- Middle section of an exoskeleton's left ankle drive.
- Datum: ankle axis on the box's inner face. X rearward, Y up, Z outward.
- Inner wall: ends at Z 16; 66 mm wide, round top, floor at Y −54. Four M4 screws at X ±27.5, Y −24 and −39; two 3 mm dowels at X ±28, Y −31.5. It holds 61 mm bearing rings that end at Z 15 and need clamping. Its two drains are at X ±10, Y −33.5. Flange sealant closes the joint.
- Shank lever: 57 mm disc with a 22 mm arm, 3.2 mm fillets between them, Z 16.6 to 31. A 58 mm felt ring, squeezed to 1.6 mm, seals its outer face. It swings 15° forward and 25° back, and must be stopped there against 35 N m.
- Stator: 50 × 8 mm, from Z 34.2; its leads lie beyond it.
- Lid: at Z 49, four M3 screws at X −28, Y −6; X −27.5, Y −47; X 27.5, Y −47; X 24.6, Y 14.2. It carries the brake's solenoid, 8 mm wide, which reaches in to Z 44.7 and lies 23.9 to 36.9 mm from the axis, 47° below the rearward X.
- Supply cable: from above at X 16, Z 42.2 to 49, in a rubber wedge that narrows from 9 mm at Y 19 to 6.5 mm at Y 28.
- Encoder's reader: 14 mm wide, Y −33.5 to −29.9, Z 19 to 29, under the lever's disc; its lead goes outward to the circuit.
- Circuit drawer: X ±23.3, Y −52 to −37.8, up to Z 48.8.
- Foot plate: two M4 screws from below, X ±27.5, Z 36.
- Water enters beside the arm; the circuit stays dry. 60 a year.

Gear, motor and electronics open toward opposite faces, so I mill the housing from a 6061 block from both sides.

From the inner side comes the gear room, 58.8 mm across. Its top opens in a slot for the arm, and the slot's flanks meet the arm about three degrees past each end of travel. At 35 N m and a lever of about 30 mm the force is 1.2 kN; on roughly 40 mm² of flank that is 30 MPa. Sharp inner corners on the slot would keep the arm off that area: they would strike the fillets at the arm's root 0.14 mm too early, and be crushed. A radius of 1 mm would still touch by 0.02 mm, so both corners are rounded to 1.5 mm, over the slot's whole depth, and the arm lies flat on the flanks. A raised ring on this face enters the inner wall by 1.03 mm and clamps the bearings' outer rings.

From the outer side comes a 50.05 mm bore with a ledge for the stator, and a wider room where the leads can bend.

Water that comes in by the slot falls into a sump, which ends in two pockets over the drains. A wall, 1.5 mm at its thinnest, parts the sump from the circuit's room. The inner wall's screw threads and dowels stand in the solid flanks.

CAD program (FreeCAD, mm):

```python
"""Ankle housing left."""

import math
import FreeCAD as App
import Part
from FreeCAD import Vector

ANKLE_RANGE = (-25, 15)
NIP = 0.03
MOTOR_OD = 50
STACK = 8
BOX_R, BOX_FLOOR, BOX_THICK, ANKLE_CHEEK, LID = 33, -54, 52, 16, 3
LEVER_Z = 20
LEVER_THICK = 22
FELT_GAP = 1.6
GEAR_ROOM_R = 29.4
GEAR_ROOM_TOP = LEVER_Z + LEVER_THICK / 2 + FELT_GAP
WIRE_ROOM_R = 26
ANKLE_BEARING_OD = 61
ANKLE_BEARING_WIDTH = 5
ANKLE_BEARING_Z = 5
ANKLE_STATOR_Z = 34.2
BOARD_ROOM_X = 23.5
BOARD_ROOM_Y = (-52, -37.5)
PLUG_ROOM_Y, PLUG_ROOM_FLOOR, PLUG_ROOM_EAR = -29, 36, 9  # over the board, at its edge and at its sides
STATOR_WALL = 1.5
SUMP_Y = -33.5
DRAIN_X = 10
LID_SCREWS = [(-28, -6), (-27.5, -47), (27.5, -47), (24.6, 14.2)]
LOCK_ANGLE = -47
SOLENOID = (13, 8, 6)
SOLENOID_R = 23.9
INLET_X = 16
INLET_WIDTH = (9, 6.5)
INLET_Y = (19, 28, 37)
ANKLE_CHEEK_SCREWS, ANKLE_DOWELS = [(x, y) for x in (-27.5, 27.5) for y in (-24, -39)], [(-28, -31.5), (28, -31.5)]
FOOT_SCREWS = [(x, z) for x in (-27.5, 27.5) for z in (9, 36)]  # two in the inner wall and two in this housing
PITCH = {2.5: 0.45, 3: 0.5, 4: 0.7, 5: 0.8, 6: 1, 8: 1.25}


def on_top(z, points=((0, 0),)):
    """Places on a face that looks along +Z."""
    return [App.Placement(Vector(x, y, z), App.Rotation()) for x, y in points]


def underneath(z, points=((0, 0),)):
    """Places on a face that looks along -Z."""
    return [App.Placement(Vector(x, y, z), App.Rotation(Vector(1, 0, 0), 180)) for x, y in points]


def facing(way, *points):
    """Places whose Z looks that way."""
    return [App.Placement(Vector(*point), App.Rotation(Vector(0, 0, 1), Vector(*way))) for point in points]


def lathe(profile):
    """The solid turned about Z from (radius, z) corners."""
    points = [Vector(r, 0, z) for r, z in profile]
    face = Part.Face(Part.makePolygon(points + points[:1]))
    return face.revolve(Vector(0, 0, 0), Vector(0, 0, 1), 360)


def cut_round(body, places, profile):
    tool = lathe(profile)
    for place in places:
        body = body.cut(tool.transformed(place.toMatrix()))
    return body


def drilled(body, places, d, depth, lead=0):
    """Plain holes with a flat floor, and a lead-in chamfer if one is given."""
    mouth = [(d / 2 + lead, 0), (d / 2, -lead)] if lead else [(d / 2, 0)]
    return cut_round(body, places, [(0, 0), *mouth, (d / 2, -depth), (0, -depth)])


def reamed(body, places, d, depth, lead=0.3):
    """Blind H7 holes; the drill has gone 1 further."""
    return cut_round(body, places, [(0, 0), (d / 2 + lead, 0), (d / 2, -lead), (d / 2, -depth), (d / 2 - 0.15, -depth), (d / 2 - 0.15, -depth - 1), (0, -depth - 1)])


def tapped(body, places, d, depth):
    """Blind threads; the tap drill goes three pitches further."""
    core, floor = (d - PITCH[d]) / 2, -depth - 3 * PITCH[d]
    return cut_round(body, places, [(0, 0), (d / 2, 0), (d / 2, -depth), (core, -depth), (core, floor), (0, floor - core * math.tan(math.radians(20)))])


def traced(steps):
    """A face from a closed run of steps: (end,) is a line and (middle, end) an arc."""
    edges, here = [], steps[-1][-1]
    for *middle, end in steps:
        if middle:
            edges.append(Part.Arc(here, middle[0], end).toShape())
        else:
            edges.append(Part.makeLine(here, end))
        here = end
    return Part.Face(Part.Wire(edges))


def arc_middle(centre, start, end):
    """The point halfway along the short arc from start to end."""
    return centre + (start + end - centre * 2).normalize() * (start - centre).Length


def outline(corners):
    """A face from (x, y, corner radius)."""
    steps = []
    for before, here, after in zip(corners[-1:] + corners[:-1], corners, corners[1:] + corners[:1]):
        corner, r = Vector(here[0], here[1], 0), here[2]
        if not r:
            steps.append((corner,))
            continue
        back = (Vector(before[0], before[1], 0) - corner).normalize()
        ahead = (Vector(after[0], after[1], 0) - corner).normalize()
        angle = back.getAngle(ahead) / 2
        start = corner + back * (r / math.tan(angle))
        end = corner + ahead * (r / math.tan(angle))
        middle = corner + (back + ahead).normalize() * (r / math.sin(angle) - r)
        steps += [(start,), (middle, end)]
    return traced(steps)


def raised(face, z0, z1):
    """Extrudes a face of the XY plane from one height to another."""
    return face.translated(Vector(0, 0, z0)).extrude(Vector(0, 0, z1 - z0))


LID_Z = BOX_THICK - LID


def box_plan():
    r = 1.5
    k = r * (1 - math.sqrt(0.5))
    return traced([
        (Vector(0, BOX_R, 0), Vector(-BOX_R, 0, 0)),
        (Vector(-BOX_R, BOX_FLOOR + r, 0),),
        (Vector(-BOX_R + k, BOX_FLOOR + k, 0), Vector(-BOX_R + r, BOX_FLOOR, 0)),
        (Vector(BOX_R - r, BOX_FLOOR, 0),),
        (Vector(BOX_R - k, BOX_FLOOR + k, 0), Vector(BOX_R, BOX_FLOOR + r, 0)),
        (Vector(BOX_R, 0, 0),),
    ])


ANKLE_BEARING_TOP, WIRE_FLOOR = ANKLE_BEARING_Z + 2 * ANKLE_BEARING_WIDTH, ANKLE_STATOR_Z + STACK


def board_room(top=BOARD_ROOM_Y[1], x=(-BOARD_ROOM_X, BOARD_ROOM_X)):
    return outline([(x[0], BOARD_ROOM_Y[0], 4.2), (x[1], BOARD_ROOM_Y[0], 4.2), (x[1], top, 4.2), (x[0], top, 4.2)])


def on_pin(first, last, width, corner):
    """A rectangle along the brake's pin, between two distances from the axis."""
    face = outline([(first, -width / 2, corner), (last, -width / 2, corner), (last, width / 2, corner), (first, width / 2, corner)])
    return face.rotated(Vector(0, 0, 0), Vector(0, 0, 1), LOCK_ANGLE)


def inlet_wedge(foot, tip):
    """About X = 0. It widens inward, so a pull on the cable draws it tight."""
    (wide, narrow), (root, neck, _) = INLET_WIDTH, INLET_Y
    half = [(wide / 2, foot, 0)] * (foot < root) + [(wide / 2, root, 0), (narrow / 2, neck, 0), (narrow / 2, tip, 0)]
    return outline(half + [(-x, y, r) for x, y, r in reversed(half)])


def slot_flank(angle, side):
    """Points of one flank of the lever's slot, from the round room outward."""
    half, r = LEVER_THICK / 2, 1.5  # the slot's inner corners clear the fillets at the arm's root
    centre = Vector(side * (half + r), math.sqrt((GEAR_ROOM_R + r) ** 2 - (half + r) ** 2), 0)
    on_circle = centre * (GEAR_ROOM_R / (GEAR_ROOM_R + r))
    on_flank = Vector(side * half, centre.y, 0)
    turn = App.Rotation(Vector(0, 0, 1), angle)
    points = [on_circle, arc_middle(centre, on_circle, on_flank), on_flank, Vector(side * half, 45, 0)]
    return [turn.multVec(point) for point in points]


def gear_room():
    # the slot's flanks stop the lever three degrees past its range
    back = slot_flank(ANKLE_RANGE[0] - 3, 1)
    forward = slot_flank(ANKLE_RANGE[1] + 3, -1)
    # the sump: the encoder's potted reader stands in it, and a wall parts it from the board's room
    r = 2.5
    side = DRAIN_X + r
    neck = -math.sqrt(GEAR_ROOM_R ** 2 - side ** 2)
    return traced([
        (Vector(GEAR_ROOM_R, 0, 0), back[0]),
        (back[1], back[2]),
        (back[3],),
        (forward[3],),
        (forward[2],),
        (forward[1], forward[0]),
        (Vector(-GEAR_ROOM_R, 0, 0), Vector(-side, neck, 0)),
        (Vector(-side, SUMP_Y, 0),),
        (Vector(-DRAIN_X, SUMP_Y - r, 0), Vector(-DRAIN_X + r, SUMP_Y, 0)),
        (Vector(DRAIN_X - r, SUMP_Y, 0),),
        (Vector(DRAIN_X, SUMP_Y - r, 0), Vector(side, SUMP_Y, 0)),
        (Vector(side, neck, 0),),
    ])


def bend_room():
    ring, r, low = MOTOR_OD / 2 + STATOR_WALL, 2.2, BOARD_ROOM_Y[1] - 5
    x = BOARD_ROOM_X - r
    centre = Vector(x, -math.sqrt((ring + r) ** 2 - x ** 2), 0)
    on_side = Vector(BOARD_ROOM_X, centre.y, 0)
    on_ring = centre * (ring / (ring + r))
    tip = arc_middle(centre, on_side, on_ring)
    return traced([
        (Vector(BOARD_ROOM_X, low, 0),),
        (on_side,),
        (tip, on_ring),
        (Vector(0, -ring, 0), Vector(-on_ring.x, on_ring.y, 0)),
        (Vector(-tip.x, tip.y, 0), Vector(-on_side.x, on_side.y, 0)),
        (Vector(-BOARD_ROOM_X, low, 0),),
    ])


def make_ankle_housing_left():
    housing = raised(box_plan(), ANKLE_CHEEK, LID_Z)
    pilot_r, pilot_z = ANKLE_BEARING_OD / 2 - 0.02, ANKLE_BEARING_TOP - NIP
    pilot = lathe([(0, pilot_z), (pilot_r - 0.3, pilot_z), (pilot_r, pilot_z + 0.3), (pilot_r, ANKLE_CHEEK), (0, ANKLE_CHEEK)])  # the pilot clamps the outer rings
    housing = housing.fuse(pilot).removeSplitter()
    housing = housing.cut(raised(gear_room(), 0, GEAR_ROOM_TOP))
    housing = housing.cut(raised(board_room(), ANKLE_CHEEK, LID_Z))
    for side in (-1, 1):
        ear = board_room(PLUG_ROOM_Y, (side * BOARD_ROOM_X, side * (BOARD_ROOM_X - PLUG_ROOM_EAR)))
        housing = housing.cut(raised(ear, ANKLE_CHEEK, LID_Z))
    housing = housing.cut(raised(bend_room(), PLUG_ROOM_FLOOR, LID_Z))
    wire_room = [
        Part.makeCylinder(WIRE_ROOM_R, LID_Z - WIRE_FLOOR, Vector(0, 0, WIRE_FLOOR)),
        Part.makeBox(2 * BOARD_ROOM_X, -BOARD_ROOM_Y[1], LID_Z - WIRE_FLOOR, Vector(-BOARD_ROOM_X, BOARD_ROOM_Y[1], WIRE_FLOOR)),
        raised(inlet_wedge(0, BOX_R).translated(Vector(INLET_X, 0, 0)), WIRE_FLOOR, LID_Z),
        raised(on_pin(0, SOLENOID_R + SOLENOID[0] + 1, SOLENOID[1] + 1.2, 2.2), WIRE_FLOOR, LID_Z),
    ]
    for room in wire_room:
        housing = housing.cut(room)
    housing = housing.removeSplitter()
    housing = drilled(housing, on_top(WIRE_FLOOR), MOTOR_OD + 0.05, STACK, 0.4)
    housing = drilled(housing, on_top(WIRE_FLOOR), MOTOR_OD - 1.4, 12)
    housing = drilled(housing, on_top(PLUG_ROOM_FLOOR, [(0, SUMP_Y + 2)]), 2.5, 4)  # the reader's lead is potted in it
    housing = tapped(housing, on_top(LID_Z, LID_SCREWS), 3, 6)
    housing = tapped(housing, underneath(ANKLE_CHEEK, ANKLE_CHEEK_SCREWS), 4, 10.5)
    housing = reamed(housing, underneath(ANKLE_CHEEK, ANKLE_DOWELS), 3, 5.5)
    housing = tapped(housing, facing((0, -1, 0), *[(x, BOX_FLOOR, z) for x, z in FOOT_SCREWS if z > ANKLE_CHEEK]), 4, 9)
    return housing.removeSplitter()


result = make_ankle_housing_left()
Part.show(result)
```
